This lid closes the encoder room at the back of a servo motor, and comes off when the encoder is changed. Datum: the flat rear face of the shield it sits on, and the shaft axis.
- Shield: raised face 157 mm square, 196 across its cut corners, with a 140 mm bore that is smooth for 9 mm.
- Four M5 threads, 13 deep, at radius 84.5; the first is 35 degrees from horizontal, the rest at 90 degree steps.
- The encoder, 56.5 across, ends level with the face. Keep 5 mm free behind it.
- At most 15 mm may stand behind the face, screw heads included.
- Coolant splash and dust; the body reaches about 100 °C.
- 4,000 a year.

A shallow, thin lid with bosses is a natural die casting, and 4,000 a year is enough to justify a die. I use A380 with 3 mm walls and draft of 2 degrees outside.

The lid is 11 mm high. Under its 3 mm roof that leaves 8 mm behind the encoder. The M5 heads are 5 mm high and sit 5.5 mm above the joint, so they end below the surface. Their bosses run into the side wall.

Sealing on the flat face would depend on even screw pull, so I seal on the bore instead. A 7 mm spigot, turned 0.1 mm under the 140 mm bore, carries a groove 1.5 deep for a 2 mm O-ring, squeezed 22%. About 3 mm of metal stays under the groove. Spigot and joint face are turned in one setting, the screw holes are drilled, and the rest stays as cast under paint.

CAD program (CadQuery, mm):

```python
"""Cover."""

import math
import cadquery as cq

COVER_H = 11
DRAFT = 1.5
CLEAR = {3: 3.4, 4: 4.5, 5: 5.5, 6: 6.6, 8: 9, 10: 11}
JOINT_PLAY = 0.1
GROOVE_W = 2.7
GROOVE_DEEP = 1.55
COVER_SIDE, COVER_CORNERS, COVER_WALL = 157, 196, 3
COVER_SCREW_R = 84.5
COVER_SCREW_TURN = 35
COVER_SINK = 9.8
COVER_SEAT = 5.5
ROOM_D = 140
COVER_SPIGOT_L, COVER_SPIGOT_BORE, COVER_GROOVE = 7, 131, 2.2


def polar(r, angle):
    return r * math.cos(math.radians(angle)), r * math.sin(math.radians(angle))


def lean(height, angle=DRAFT):
    return height * math.tan(math.radians(angle))


def outline(points):
    """A closed outline through (u, v) or (u, v, corner radius)."""
    corners = [p[:2] for p in points]
    sketch = cq.Sketch().polygon(corners + corners[:1])
    for u, v, radius in (p for p in points if len(p) == 3):
        sketch = sketch.reset().vertices(cq.selectors.NearestToPointSelector((u, v, 0))).fillet(radius)
    return sketch.reset()


def octagon(side, corners, radius=0):
    """A square with its corners cut."""
    a = side / 2
    b = corners / math.sqrt(2) - a
    sketch = outline([(a, -b), (a, b), (b, a), (-b, a), (-a, b), (-a, -b), (-b, -a), (b, -a)])
    if radius:
        sketch = sketch.vertices().fillet(radius).reset()
    return sketch


def turned(points):
    """An outline of (radius, z) revolved about z."""
    return cq.Workplane("XZ").placeSketch(outline(points)).revolve(360, (0, 0, 0), (0, 1, 0))


def cored_sink(d, mouth, seat):
    """A cast counterbore, d across at its seat."""
    return turned([(0, mouth), (d / 2 + lean(abs(seat - mouth), 3), mouth), (d / 2, seat, 0.5), (0, seat)])


def spigot_path(d, length, groove_at):
    """Turned outline of a sealed spigot from its tip to its shoulder, as (radius, distance from the shoulder)."""
    r, root = (d - JOINT_PLAY) / 2, d / 2 - GROOVE_DEEP
    return [(r - 0.8, length), (r, length - 0.8), (r, groove_at + GROOVE_W), (root, groove_at + GROOVE_W), (root, groove_at), (r, groove_at), (r, 0)]


COVER_SCREWS = [polar(COVER_SCREW_R, COVER_SCREW_TURN + 90 * k) for k in range(4)]
COVER_STOCK, COVER_BOSS_D = 0.8, 15.5


def cover_casting():
    roof, ring, bore, rim = COVER_H - COVER_WALL, ROOM_D / 2 + COVER_STOCK, COVER_SPIGOT_BORE / 2, -COVER_SPIGOT_L - COVER_STOCK
    base = cq.Workplane("XY", origin=(0, 0, -COVER_STOCK))
    cover = (
        base.placeSketch(octagon(COVER_SIDE, COVER_CORNERS))
        .extrude(COVER_H + COVER_STOCK, taper=2)
        .edges("not #Z")
        .fillet(2)
        .faces(">Z")
        .edges()
        .fillet(1.2)
    )
    pocket = (
        base.placeSketch(octagon(COVER_SIDE - 2 * COVER_WALL, COVER_CORNERS - 2 * COVER_WALL, 3))
        .extrude(roof + COVER_STOCK, taper=3)
        .faces(">Z")
        .edges()
        .fillet(1)
    )
    cover = cover.cut(pocket)

    # spigot
    inside, outside = bore - lean(roof - rim, 2), ring - 0.2 + lean(roof - rim, 2)
    cover = cover.union(turned([(inside - 2, roof + 1), (inside - 2, roof), (inside, roof, 1.5), (bore, rim), (ring - 0.2, rim), (outside, roof, 1.2), (outside + 1.5, roof), (outside + 1.5, roof + 1)]))

    # screw bosses, tied to the wall
    x, y = COVER_SCREWS[0]
    r = COVER_BOSS_D / 2
    boss = (
        cq.Workplane("XY", origin=(0, 0, roof + 1))
        .moveTo(x + r, y - r)
        .lineTo(x + r, y + r)
        .lineTo(x, y + r)
        .threePointArc((x - r, y), (x, y - r))
        .close()
        .extrude(-roof - 1 - COVER_STOCK, taper=3)
    )
    for k in range(4):
        cover = cover.union(boss.rotate((0, 0, 0), (0, 0, 1), 90 * k))

    sink = cored_sink(COVER_SINK, COVER_H, COVER_SEAT)
    for x, y in COVER_SCREWS:
        cover = cover.cut(sink.translate((x, y, 0)))
    return cover


COVER_JOINT_PATH = [(r, -z) for r, z in spigot_path(ROOM_D, COVER_SPIGOT_L, COVER_GROOVE)] + [(COVER_CORNERS / 2 + 5, 0)]

joint = turned([(COVER_SPIGOT_BORE / 2 - 2, -COVER_SPIGOT_L - 2), (COVER_SPIGOT_BORE / 2 - 2, -COVER_SPIGOT_L), *COVER_JOINT_PATH, (COVER_JOINT_PATH[-1][0], -COVER_SPIGOT_L - 2)])
screw_holes = (
    cq.Workplane("XY", origin=(0, 0, -1))
    .pushPoints(COVER_SCREWS)
    .circle(CLEAR[5] / 2)
    .extrude(COVER_H + 1)
)

result = cover_casting().cut(joint).cut(screw_holes)
```
